A survey drone carries its sensor in a bay that opens downward. This cover closes the bay and lets the sensor see the ground.
- Datum: centre of the belly opening, x forward. The opening is 206 long and 164 wide, in a curved belly 272 wide and 106 deep.
- Four M4 nut plates sit inside the belly skin at x -122 and 113, 55 either side of centre. Crews open the cover by hand at every sensor change.
- The sensor looks through a 50 mm circle at the datum; a glass disc, 56 across and 2 thick, has to be held there.
- Air load: up to 21 N of suction in cruise. The sensor's weight does not rest on the cover.
- Rain, dust and grass from below.
- 120 a year.

The cover carries only 21 N, about 5 N a screw, so it can be a thin skin. I form it from 0.9 mm polycarbonate to the belly's own curve and rout the outline and holes.

It laps the opening from outside instead of sitting flush. A flush cover would need a ledge inside, and that would narrow the way in for the sensor. At 253 x 184 mm it overlaps the opening by 10 mm at the sides, 19 in front and 28 behind, which brings the four 4.5 mm screw holes onto sound skin beyond the opening. Each hole is 9 mm from the cover's front or rear edge. The corners have a 14 mm radius, so they don't catch in grass.

The port is a plain 50 mm hole. The 56 mm glass is bonded behind it on a rim 3 mm wide.

CAD program (CadQuery, mm):

```python
"""Belly hatch. x runs forward and z up; the origin lies 34 behind the centre of the belly opening and 106 above the belly's skin there."""

import math
import cadquery as cq

RIM = 0.09  # half of the bond line between two half skins
BOND = 0.18  # gap between the belly skin and the cover outside it
LEAN = 0.04  # draft of a full section at its rim
COAMING_WALL = 0.9
HULL_ROWS = (  # x, half width, height, depth, fullness above, fullness below
    (-520, 43, 46, 43, 2.2, 2.2), (-450, 63, 62, 57, 2.4, 2.6), (-350, 87, 88, 77, 2.6, 3.0), (-250, 106, 115, 94, 2.7, 3.1),
    (-150, 121, 135, 103, 2.8, 3.2), (50, 136, 151, 106, 2.8, 3.3), (230, 139, 158, 102, 2.8, 3.3), (380, 131, 154, 97, 2.8, 3.3),
    (520, 110, 135, 86, 2.6, 3.1), (650, 76, 98, 63, 2.3, 2.6), (740, 43, 53, 37, 2.1, 2.2), (770, 26, 30, 24, 2, 2), (790, 12, 12, 12, 2, 2))
BAY_X = 34
PORT_D = 50
BELLY_HATCH, BELLY_SCREWS = ((-97, 92, 14), (156, 92, 14)), ((-88, -55), (-88, 55), (147, -55), (147, 55))


def blend(rows, x):
    """The row at x, on curves that never overshoot the given rows and run on straight past the ends."""
    rates = [[(v - u) / (b[0] - a[0]) for u, v in zip(a, b)] for a, b in zip(rows, rows[1:])]
    slopes = [rates[0], *([2 * p * q / (p + q) if p * q > 0 else 0 for p, q in zip(a, b)] for a, b in zip(rates, rates[1:])), rates[-1]]
    k = min(max(sum(row[0] <= x for row in rows) - 1, 0), len(rows) - 2)
    step = rows[k + 1][0] - rows[k][0]
    t = (x - rows[k][0]) / step
    if not 0 <= t <= 1:
        return [u + rate * t * step for u, rate in zip(rows[k], rates[k])]
    return [(1 + 2 * t) * (1 - t) ** 2 * a + t * (1 - t) ** 2 * step * p + t * t * (3 - 2 * t) * b + t * t * (t - 1) * step * q
            for a, b, p, q in zip(rows[k], rows[k + 1], slopes[k], slopes[k + 1])]


def sounding(rows, x, y, z):
    """How deep a point lies under the body's surface, and the way out."""
    def level(x, y, rise):
        _, half, above, below, full_above, full_below = blend(rows, x)
        high, n = (above, full_above) if z >= 0 else (below, full_below)
        return ((abs(y) / (half - LEAN * (n - 2) * min(rise, high))) ** n + (rise / high) ** n) ** (1 / n)

    e, rise = 0.01, abs(z)
    here = level(x, y, rise)
    out = ((level(x + e, y, rise) - level(x - e, y, rise)) / 2, (level(x, y + e, rise) - level(x, y - e, rise)) / 2, math.copysign(level(x, y, rise + e) - here, z))
    size = math.hypot(*out)
    return (1 - here) * e / size, tuple(v / size for v in out)


def reach(rows, start, way, inset=0):
    """Where a ray from inside the body comes to inset under its surface."""
    near, far = 0, 200 / math.hypot(*way)
    for _ in range(19):
        middle = (near + far) / 2
        point = tuple(s + w * middle for s, w in zip(start, way))
        near, far = (middle, far) if sounding(rows, *point)[0] > inset else (near, middle)
    return point


def on_skin(rows, start, way):
    """A place on the surface, z pointing out and x forward."""
    point = reach(rows, start, way)
    out = cq.Vector(*sounding(rows, *point)[1])
    return cq.Plane(point, cq.Vector(1, 0, 0) - out * out.x, out)


def arch(rows, x, side, inset=0, count=12):
    """Points (y, z) of the half section above (side 1) or below (-1), from left to right."""
    row = blend(rows, x)
    turns = [k * math.pi / 2 / count for k in range(count + 1)]
    left = [reach(rows, (x, 0, side * RIM), (0, row[1] * math.cos(t), side * row[2 if side > 0 else 3] * math.sin(t)), inset)[1:] for t in turns]
    return left + [(-y, z) for y, z in left[-2::-1]]


def curve(points):
    return cq.Edge.makeSpline([cq.Vector(*p) for p in points], parameters=list(range(len(points))))


def line(start, end):
    return cq.Edge.makeLine(cq.Vector(*start), cq.Vector(*end))


def stations(rows, x0, x1):
    """Places for the sections of a loft; they stand closer where the shape changes fast."""
    fine = [blend(rows, x0 + (x1 - x0) * k / 800) for k in range(801)]
    run = [0]
    for a, b in zip(fine, fine[1:]):
        run.append(run[-1] + math.hypot(b[0] - a[0], 3 * (b[1] - a[1]), 3 * (b[2] - a[2])))
    count = max(round(run[-1] / (14 + max(row[1] for row in rows) / 8)), 6)
    places = []
    for k in range(count):
        mark = run[-1] * k / count
        n = sum(length <= mark for length in run) - 1
        places.append(x0 + (x1 - x0) * (n + (mark - run[n]) / (run[n + 1] - run[n])) / 800)
    return [*places, x1]


def half_shell(rows, side, x0, x1, wall, inset=0):
    """The upper (side 1) or lower (-1) half of the body from x0 to x1 as a thin skin, open at both ends."""
    def section(x):
        outer, inner = ([(x, y, z) for y, z in arch(rows, x, side, depth)] for depth in (inset, inset + wall))
        return cq.Wire.assembleEdges([curve(outer), line(outer[-1], inner[-1]), curve(inner[::-1]), line(inner[0], outer[0])])

    return cq.Solid.makeLoft([section(x) for x in stations(rows, x0, x1)])


BELLY_HATCH_SCREWS = [on_skin(HULL_ROWS, (x, y, -1), (0, 0, -1)) for x, y in BELLY_SCREWS]

(back, half_width, corner), (front, _, _) = BELLY_HATCH
outline = (
    cq.Workplane("XY")
    .center((back + front) / 2, 0)
    .rect(front - back, 2 * half_width)
    .extrude(-200)
    .edges("|Z")
    .fillet(corner)
    .cut(cq.Workplane("XY").center(BAY_X, 0).circle(PORT_D / 2).extrude(-200))
)

inset = -COAMING_WALL - BOND
wall = COAMING_WALL
side = -1

x0, x1 = back - 12, front + 12
patch = cq.Workplane(obj=half_shell(HULL_ROWS, side, x0, x1, wall, inset)).intersect(outline)
for screw in BELLY_HATCH_SCREWS:
    patch = patch.cut(cq.Workplane(screw).circle(4.5 / 2).extrude(14 / 2, both=True))

result = patch
```
